Between an upper and a lower transceiver port, whose modules face each other belly to belly, a piece must form both port floors, 3.5 mm above and below the middle height, and latch both modules. Each module has a triangular post 2.65 x 2.6 and 0.65 high, its wide shoulder 2.5 behind the mouth, to be held against 90 N and freed by under 10 N. The walls stand 14 apart, with slots 0.35 high at heights ±3.375: 4.8, 15.4 and 29.9 back in the outer (right) one, and 2.6, 12 and 26.2 in the inner, each set 1.8, 2.3 and 1.9 long; a neighbour's tabs stick 1.04 through the inner wall at 15.4 and 29.9. Connector noses start at 38.4, light bars 2.8 high end at 0.65, from 3.85 to 6.8 either side of the middle, and a central spine starts at 3, 4.6 high; 200,000 a year.

Both latches need a spring, and the port floors need a shield, so one strip of 0.25 hard nickel silver does both. It is stamped in a progressive die and folded into a U with its face at the mouth and its decks ending at 38.0.

Each deck has a tongue 5.4 wide, rooted at 16 and standing 0.6 into the port. Freeing the post bends it 1.25 over a lever of 13.8: 0.25% strain and about 1.3 N. A triangular hole holds the post, and the face is notched 1.4 deep to let it in.

The webs beside the hole see 90 / 0.575 = 157 MPa while the module keeps the tongue flat. If it rises, bending at the root governs, so the 90 N must be tested.

Two tabs on each edge of a deck pass the wall, and the outer ones are bent over; a third, short one stays flush in its slot. The deck edges are cut away for the neighbour's tabs. Two triangles in the face let the light out.

The model, in CadQuery:

```python
"""Right separator. Face, decks and latches of one column. The tabs on the side that `outside` names (-1 is the right) are bent down over the outer wall; 0 leaves them all straight.

x runs from the mouth to the rear, y = 0 is the middle of the column, and z = 0 is the host board, 12.7 below the middle height.
"""

import cadquery as cq
import math

T, R = 0.25, 0.25  # hard-rolled sheet, inside radius of its bends
PLAY = 0.2  # between pieces that slide or snap together
PORT_W, PORT_H = 14, 8.95  # SFP cage, INF-8074
BAND = 7
PITCH = PORT_W + T
HEIGHT = 2 * (T + PORT_H) + BAND
MID = HEIGHT / 2
SIDES = (-1, 1)
DECKS = [MID + s * (BAND - T) / 2 for s in SIDES]
VENT, VENT_PITCH, LANE = 2, 9, 4
VENT_A = 12.2
VENT_B = VENT_A + VENT_PITCH / 2
DECK_VENTS = [(s * LANE, VENT_B + VENT_PITCH, 2) for s in SIDES] + [(0, VENT_A + 2 * VENT_PITCH, 1)]
LATCH_W, LATCH_GAP, LATCH_RISE = 5.4, 0.25, 0.62
LATCH_ROOT = 16
LATCH = ([(0, 0), (0.4, 0), (LATCH_ROOT - 1.7, LATCH_RISE), (LATCH_ROOT - 0.95, -0.25)], LATCH_W, LATCH_ROOT, LATCH_GAP)
LATCH_HOLE = [(2.2, -1.55), (2.7, -1.55), (6.3, 0), (2.7, 1.55), (2.2, 1.55)]  # SFP latch post, 2.65 x 2.6 at x = 2.5
TAB_R = 0.8 * T
TAB_RISE = 1.7 * T
TAB_LAP = 1
TAB_OUT = TAB_RISE + TAB_LAP - (2 - math.pi / 2) * (TAB_R + T / 2)  # a tab's length before it is bent
DECK_TABS = {-1: [(15.4, 2.1), (29.9, 1.7)], 1: [(12, 2.1), (26.2, 1.7)]}  # (x, width) at each edge of a deck
DECK_KEY, KEY_W = {-1: 4.8, 1: 2.6}, 1.6  # short tabs that stay straight
ARROW_Y, ARROW_W, ARROW_H, FACE_NOTCH, EDGE_NOTCH = 5.1, 2.5, 2.8, 1.4, 2.8
NOSE_X = 38.4


def strip(path, width, radius=R):
    """A strip of the cage's sheet, bent along a centre line of (x, z)."""
    profile = cq.Workplane("XZ").moveTo(*path[0])
    for side in (path, path[::-1]):  # up one face of the sheet and back along the other
        points = [cq.Vector(*p) for p in side]
        legs = [(b - a).normalized() for a, b in zip(points, points[1:])]
        offsets = [cq.Vector(-d.y, d.x) * (T / 2) for d in legs]
        start, end = points[0] + offsets[0], points[-1] + offsets[-1]
        profile = profile.lineTo(start.x, start.y)
        for i, corner in enumerate(points[1:-1]):
            setback = (radius + T / 2) * math.tan(legs[i].getAngle(legs[i + 1]) / 2)
            a = corner - legs[i] * setback + offsets[i]
            b = corner + legs[i + 1] * setback + offsets[i + 1]
            profile = profile.lineTo(a.x, a.y).tangentArcPoint((b.x, b.y), relative=False)
        profile = profile.lineTo(end.x, end.y)
    return profile.close().extrude(width / 2, both=True)


def lance(body, tongue, root, along, out):
    """Cuts a window at the root in the body, and forms a tongue in it."""
    path, width, window, gap = tongue
    plane = cq.Plane(root, along, out)
    opening = cq.Workplane(plane).box(window, width + 2 * gap, 2 * T, centered=(False, True, True))
    return body.cut(opening).union(strip(path, width).val().moved(plane.location))


def tabs(body, roots, width, along, over, bent):
    """Adds tabs that pass through one sheet and, once bent over the slot's edge, lie along its far face."""
    path = [(0, 0), (TAB_RISE, 0), (TAB_RISE, TAB_LAP)] if bent else [(0, 0), (TAB_OUT, 0)]
    tab = strip(path, width, TAB_R).val()
    for root in roots:
        body = body.union(tab.moved(cq.Plane(root, along, over).location))
    return body


outside = -1

end = NOSE_X - 2 * PLAY
separator = strip([(end, DECKS[0]), (T / 2, DECKS[0]), (T / 2, DECKS[1]), (end, DECKS[1])], PORT_W)

for s in SIDES:
    arrow = [
        (s * (ARROW_Y - ARROW_W / 2), MID + s * ARROW_H / 2),
        (s * (ARROW_Y + ARROW_W / 2), MID + s * ARROW_H / 2),
        (s * ARROW_Y, MID - s * ARROW_H / 2),
    ]
    separator = (
        separator
        .cut(cq.Workplane("YZ").polyline(arrow).close().extrude(T + R))
        .cut(
            cq.Workplane("YZ")
            .center(0, MID + s * BAND / 2)
            .rect(LATCH_W + 2 * LATCH_GAP, 2 * FACE_NOTCH)
            .extrude(T + R)
        )
        .cut(cq.Workplane("YZ").center(s * PORT_W / 2, MID).rect(2 * T, EDGE_NOTCH).extrude(T + R))
    )

for s, z in zip(SIDES, DECKS):
    separator = lance(separator, LATCH, (LATCH_ROOT, 0, z), (-1, 0, 0), (0, 0, s))

latch_hole = cq.Workplane("XY").polyline(LATCH_HOLE).close().extrude(HEIGHT).edges("|Z").fillet(T)
vents = (
    cq.Workplane("XY")
    .pushPoints([(x + i * VENT_PITCH, v) for v, x, count in DECK_VENTS for i in range(count)])
    .circle(VENT / 2)
    .extrude(HEIGHT)
)
separator = separator.cut(latch_hole).cut(vents)
for s in SIDES:  # room for the neighbour's tabs
    for x, width in DECK_TABS[-s]:
        separator = separator.cut(
            cq.Workplane("XY").center(x, s * PORT_W / 2).rect(width + 2 * PLAY, 2 * TAB_OUT).extrude(HEIGHT)
        )

for s in SIDES:
    for x, width in DECK_TABS[s]:
        roots = [(x, s * PORT_W / 2, z) for z in DECKS]
        separator = tabs(separator, roots, width, (0, s, 0), (0, 0, -1), s == outside)
    for z in DECKS:
        separator = separator.union(
            cq.Workplane("XY", origin=(DECK_KEY[s], s * PITCH / 2, z)).box(KEY_W, T, T)
        )

result = separator
```
